Under a robot vacuum hangs a washable cloth that the user pulls off by hand. Its base is 5 mm above the floor and holds it by two strips of hook-and-loop tape, each 90 x 12 mm and 2 mm thick when joined, 27 mm ahead of and behind the cloth's centre; between them a soft cushion, 80 mm wide across the travel, pushes the cloth's middle down onto a 1 mm wiping strip sewn below. The edges must stay off the floor, since the robot also backs; a screw well begins 42 mm behind the centre, wheel parts begin 58 mm to each side, and 200,000 pads are needed a year.

The pad must be limp enough for the cushion to bend it, and hold stitches through many washes. Felt does both, and a die cuts it without hemming, because it doesn't fray.

Its thickness follows from the heights: 5 mm less 2 mm of tape leaves 3 mm, and 2 mm of felt then rides 1 mm clear of the floor. On a flat floor the edges don't catch, whichever way the robot moves.

At 104 x 68 mm it reaches 7 mm past the tapes at the sides and 1 mm past them at front and rear. So the tape is covered, and at front and rear almost no loose edge can fold under. It also stays 8 mm short of the screw well and 6 mm short of the wheel parts. The corners are rounded to 10 mm.

The part in FreeCAD (millimetres):

```python
"""Mop pad."""

import FreeCAD as App
import Part
from FreeCAD import Vector

PAD_W = 104
PAD_L = 68
PAD_T = 2


def block(x0, x1, y0, y1, z0, z1, corner=0):
    """Makes a block between two heights, with rounded upright edges."""
    solid = Part.makeBox(x1 - x0, y1 - y0, z1 - z0, Vector(x0, y0, z0))
    if corner:
        upright = [e for e in solid.Edges
                   if e.BoundBox.XLength < 0.01 and e.BoundBox.YLength < 0.01]
        solid = solid.makeFillet(corner, upright)
    return solid


mop = block(-PAD_W / 2, PAD_W / 2, -PAD_L / 2, PAD_L / 2, 0, PAD_T, 10)

result = mop
Part.show(result)
```
